- Purpose: holds the reducer and the front bearing of a robot forearm's roll axis, so that they go into the elbow housing as one unit.
- Datum: the reducer's mounting face, forward positive.
- Reducer: 110 mm pilot, 6 mm long, and eight M5 screws from behind on a 122 mm circle.
- Housing: 134 mm bore, 28 mm deep, whose front face lies at 73 mm; around it are eight M4 threads on a 146 mm circle.
- Bearing: 80 x 100 x 10 mm, from 68 to 78 mm.
- The shaft inside is 102 mm across from 12 to 20 mm, then 80 mm. It is put in from behind.
- A 10 mm pin on the shaft, at 58 mm, reaches out to 48 mm radius. At roll zero it points up. It must be stopped beyond ±155°.
- The turning forearm begins at 82 mm. At roll zero its zero mark lies on the right, looking forward.
- Load: about 65 N m of bending from weight, and 84 N m peak roll torque.
- 400 a year.

Reducer and bearing must share one axis, so their seats belong in one round piece. I turn it from 6061-T6 bar; it is 80 mm long.

The rear bore is 110 mm for the reducer's pilot and clears the 102 mm shaft flange by 4 mm all round. At the front, a lip with a 94 mm bore backs the bearing, whose seat is 0.02 mm under size for a press fit.

Outside, only the front 26 mm fits the housing, with 0.08 mm of play. The rest is 132 mm across, so the unit slides in easily. A 158 mm flange, 7 mm thick, takes the M4 screws with their heads sunk 4.2 mm. It ends 2 mm short of the forearm.

The rear face has eight M5 threads, 15 mm deep. A radial 10 mm hole at 58 mm holds a pressed pin that meets the shaft's pin. A groove on the flange marks zero.

The model, in build123d:

```python
"""Roll sleeve. The cartridge that holds reducer 4 and the front bearing.

The reducer's mounting face lies at z = 170; z runs forward, x to the left and y up.
"""

import math
from build123d import *

DOWN = (0, 0, -1)
AHEAD = (1, 0, 0)
LEFT = (0, 1, 0)
PITCH = {3: 0.5, 4: 0.7, 5: 0.8, 6: 1, 8: 1.25, 10: 1.5, 12: 1.75, 14: 1, 20: 1.5, 25: 1, 32: 1.5}
CLEARANCE = {3: 3.4, 4: 4.5, 5: 5.5, 6: 6.6, 8: 9, 10: 11, 16: 18}
COUNTERBORE = {3: 6.2, 4: 7.6, 5: 9.5, 6: 11.5, 8: 15, 10: 18}
PILOT_SLIP = 0.08  # comes off the outside where it slides into the housing's bore
TIGHT = 0.02  # comes off the bore that the bearing is pressed into
MARK_LENGTH, MARK_WIDTH, MARK_DEEP = 14, 2, 2  # each axis is set to zero by a pair of marks that a blade lines up


def place(point, way):
    """A place at the point, with its z along the way."""
    return Plane(origin=point, x_dir=LEFT if way[0] else AHEAD, z_dir=way).location


def polar(radius, angle):
    return radius * math.cos(math.radians(angle)), radius * math.sin(math.radians(angle))


def ring(centre, circle, count, start=0):
    """Places spaced evenly on a bolt circle."""
    return [centre * Pos(*polar(circle / 2, start + 360 * k / count)) for k in range(count)]


BELOW = (Align.CENTER, Align.CENTER, Align.MAX)


def drilled(places, d, depth):
    with Locations(*places):
        Cylinder(d / 2, depth, align=BELOW, mode=Mode.SUBTRACT)


def tapped(places, d, depth):
    """Blind threads, with the tap drill's hole running on below them."""
    drilled(places, d, depth)
    drilled(places, d - PITCH[d], depth + 2 * PITCH[d])


def counterbored(places, d, depth, sunk):
    drilled(places, CLEARANCE[d], depth)
    drilled(places, COUNTERBORE[d], sunk)


def marked(*places):
    """Zero marks: grooves along the x of the places."""
    for at in places:
        with BuildSketch(Plane(at * Pos(0, 0, -MARK_DEEP))) as groove:
            SlotOverall(MARK_LENGTH, MARK_WIDTH)
        extrude(groove.sketch, MARK_DEEP + 1, mode=Mode.SUBTRACT)


def turned(outside, bore=(), start=0.0, edge=0.4):
    """Half section for a revolve about z. Steps are (diameter, end) or, for a taper, (first diameter, last diameter, end); outer corners are broken by edge."""

    def run(steps):
        points, z = [], start
        for *d, end in steps:
            points += [(d[0] / 2, z), (d[-1] / 2, end)]
            z = end
        return points

    loop = run(outside) + run(bore or [(0, outside[-1][-1])])[::-1]
    loop = [Vector(*p) for p, q in zip(loop, loop[1:] + loop[:1]) if math.dist(p, q) > 1e-6]
    points = []
    for before, here, after in zip(loop[-1:] + loop[:-1], loop, loop[1:] + loop[:1]):
        come, go = here - before, after - here
        square = come.normalized().cross(go.normalized()).Z > 0.95 and here.X > 0
        size = min(edge, 0.45 * come.length, 0.45 * go.length)
        points += [here - come.normalized() * size, here + go.normalized() * size] if square and edge else [here]
    return Plane.XZ * Face(Wire.make_polygon(points))


REDUCER_4 = dict(flange=132, thick=22, pilot=110, sunk=6, body=104, high=36, circle=122, screw=5, screws=8, out=102, face=12, out_circle=91, out_screw=5,
                 out_screws=8, bore=50, shaft=58, tail=62, ratio=50)
ROLL_BEARING = (80, 100, 10)
BARREL_X = (95, 243)
SLEEVE_D, SLEEVE_X, SLEEVE_FLANGE, SLEEVE_CIRCLE = 134, (170, 250), 158, 146


def case_holes(unit, at):
    return ring(at, unit["circle"], unit["screws"], 180 / unit["screws"])


def radial(radius, z, angle=0):
    """A place on the outside of a round piece, looking out."""
    return Rot(0, 0, angle) * place((radius, 0, z), AHEAD)


ROLL_STOP_X = 228
ROLL_STOP_D = 10
SLEEVE_STOP = radial(SLEEVE_D / 2, ROLL_STOP_X, -90)
SLEEVE_MARK = Pos(1 - SLEEVE_FLANGE / 2, 0, SLEEVE_X[1])

(rear, front), mouth = SLEEVE_X, BARREL_X[1]
seat = front - 2 - ROLL_BEARING[2]
with BuildPart() as sleeve:
    revolve(turned([(SLEEVE_D - 2, mouth - 26), (SLEEVE_D - PILOT_SLIP, mouth), (SLEEVE_FLANGE, front)],
                   [(REDUCER_4["pilot"], seat - 4), (ROLL_BEARING[1] - 6, seat), (ROLL_BEARING[1] - TIGHT, front)], rear, 0.5), Axis.Z)
    tapped(case_holes(REDUCER_4, place((0, 0, rear), DOWN)), 5, 15)
    counterbored(ring(Pos(0, 0, front), SLEEVE_CIRCLE, 8, 22.5), 4, front - mouth, 4.2)
    drilled([SLEEVE_STOP], ROLL_STOP_D, 16)
    marked(SLEEVE_MARK)

result = sleeve.part
```
